Carry water from a soft valve up through a pool cleaner's cartridge, and leave a second path around the outside that brings the pressure at this pipe's top down to the valve. Zero is the pipe's lower end.

- Valve outlet: soft, 24.6 mm bore, from 0 to +20 mm, with room for a barb in the first 6 mm. From +8 to +14 mm a stiff ring, 30 mm bore, sits round its 2.9 mm wall. It must not pull off.
- Chamber plate: underside at +91 mm. A 28.4 mm hole goes through it and on through a tube that ends at +120.5 mm. The pipe enters from below.
- A clip ring, 26.1 mm bore and 3 mm high, rests on that tube and must carry the pipe.
- Outer pipe: bore tapers from 33.2 mm at +103 mm to 28 mm at +267 mm.
- When the valve shuts, about 14 N pushes the pipe upward.
- 68 to 76 L/min with 8 mm dirt.
- Out of the sun; 20,000 a year.

The pipe is 244 mm long. One core's draft would narrow the bore from 22.4 to 17.7 mm, so two cores meet halfway instead. The bore is 22.4 mm at the ends and 20.1 mm where they meet, wide enough for the dirt. No sunlight reaches it, so injection-moulded ABS will do.

At the lower end a barb 26.6 mm across stretches the valve's 24.6 mm bore, and a shoulder stops it at 20 mm. The stiff ring round the outlet sits just above the barb and holds it in: between the two, the 2.9 mm of rubber would have only 1.7 mm to pass.

Everything above the plate has to pass the 28.4 mm hole. The rib that rests on the clip ring is therefore 28 mm across, just above +123.5 mm. Four pips below the plate are wider, 31.4 mm, and stop the pipe when the shutting valve pushes it up.

The top is 25 mm across, which leaves a ring-shaped gap of about 1.9 mm to the outer pipe for the pressure. Four slim pips, 27.6 mm across, keep it centred without closing that gap.

The model, in build123d:

```python
"""Inner pipe."""

import math
from build123d import *

WALL, LEAD = 2.5, 0.6
CORE_DRAFT = 0.55
PLATE_S = 221
PERCH_TO = 250.5
OUTLET_TO = 150
INNER_FROM, INNER_TO, INNER_D, INNER_TOP_D = 130, 374, 26, 25
INNER_BORE, INNER_MEET_S = 22.4, 252
STUB_D, BARB_D, BARB_L, INNER_STOP_D = 25.6, 26.6, 6, 28
CROWN_H = 3
RIB_S, RIB_L, RIB_D = PERCH_TO + CROWN_H, 6, 28
PIPS, PIP_D, PIP_L, PIP_W = 4, 27.6, 12, 1.6
STOP_PIP_D, STOP_PIP_S = 31.4, PLATE_S - 0.5


def slope(degrees):
    return math.tan(math.radians(degrees))


def half_section(*corners, datum=0):
    """The sketch to revolve about Z, from (diameter, height) corners; the height datum becomes z = 0."""
    with BuildSketch(Plane.XZ) as section:
        Polygon(*((d / 2, z - datum) for d, z in corners), align=None)
    return section.sketch


def drafted(d, length):
    """The diameter of a core after this length."""
    return d - 2 * length * slope(CORE_DRAFT)


barb_to, waist, top = INNER_FROM + BARB_L, drafted(INNER_BORE, INNER_TO - INNER_MEET_S), INNER_TO - INNER_FROM
stop = STOP_PIP_S - INNER_FROM
with BuildPart() as pipe:
    revolve(half_section((INNER_BORE, INNER_FROM), (STUB_D - LEAD, INNER_FROM), (BARB_D, barb_to), (STUB_D, barb_to), (STUB_D, OUTLET_TO),
                         (INNER_STOP_D, OUTLET_TO), (INNER_STOP_D, OUTLET_TO + WALL), (INNER_D, OUTLET_TO + 2 * WALL), (INNER_D, RIB_S),
                         (RIB_D, RIB_S), (RIB_D, RIB_S + 1.2), (INNER_TOP_D, RIB_S + RIB_L), (INNER_TOP_D, INNER_TO),
                         (INNER_BORE, INNER_TO), (waist, INNER_MEET_S), datum=INNER_FROM), Axis.Z)
    # pips that centre its top in the outer pipe, and pips that stop under the chamber's plate
    for k in range(PIPS):
        with BuildSketch(Plane.XZ.rotated((0, 0, k * 360 / PIPS))):
            Polygon((INNER_TOP_D / 2 - 0.5, top - PIP_L - 2), (PIP_D / 2, top - PIP_L + 2), (PIP_D / 2, top - 5), (INNER_TOP_D / 2 - 0.5, top - 1), align=None)
            Polygon((INNER_D / 2 - 0.5, stop - PIP_L), (STOP_PIP_D / 2, stop - 3), (STOP_PIP_D / 2, stop), (INNER_D / 2 - 0.5, stop), align=None)
        extrude(amount=PIP_W / 2, both=True)

result = pipe.part
```
